A rubber skirt seals each side of a sweeper's brush tunnel to the road. Design the piece that presses the rubber evenly against the tunnel's steel side.

Take the line of fixing screws as datum, 72 mm above the road, with x = 0 at its middle. Four M6 button-head screws sit at x ±65 and ±195; their threads are in the tunnel side. The rubber is 4 mm thick and reaches from 12 mm above the line to 64 mm below it. It is 442 mm long at the top, but its front end is cut back by 28 mm toward the bottom. Its upright slots are 12 mm long and 6.6 mm wide, centred 2 mm above the line, so that it can be lowered as it wears.

Grit, water and small stones hit the piece all day. We use 600 a year.

The screws alone would pinch the rubber at four points and let it gape over the 130 mm between them. A flat steel strip spreads their force.

It is laser cut from 2 mm DC01 and zinc plated, since it works in wet grit. There are no bends.

The height of 22 mm comes from the slots. With the skirt new they reach 8 mm above the screw line; with it fully lowered they reach 9 mm below. A strip of 11 mm each way covers them in both positions. Its upper edge stays 1 mm below the new rubber's edge.

At 422 mm the strip is 10 mm shorter than the rubber at each end, which keeps its lower front corner on the raked rubber. Four plain 6.6 mm holes take the screws. The strip is symmetrical, so one piece fits either side and either way up. Corners have a 4 mm radius.

The model, in CadQuery:

```python
"""Skirt strip."""

import cadquery as cq

CLEAR = {3: 3.4, 4: 4.5, 5: 5.5, 6: 6.6, 8: 9, 10: 11}
SKIRT_ENDS = (158, 600)
SKIRT_LENGTH = SKIRT_ENDS[1] - SKIRT_ENDS[0]
SKIRT_SCREWS = (-195, -65, 65, 195)
STRIP_T = 2

long = SKIRT_LENGTH
screws = SKIRT_SCREWS

result = (
    cq.Workplane("XZ")
    .box(long - 20, 22, STRIP_T)
    .edges("|Y")
    .fillet(4)
    .cut(
        cq.Workplane("XZ")
        .pushPoints([(x, 0) for x in screws])
        .circle(CLEAR[6] / 2)
        .extrude(STRIP_T, both=True)
    )
)
```
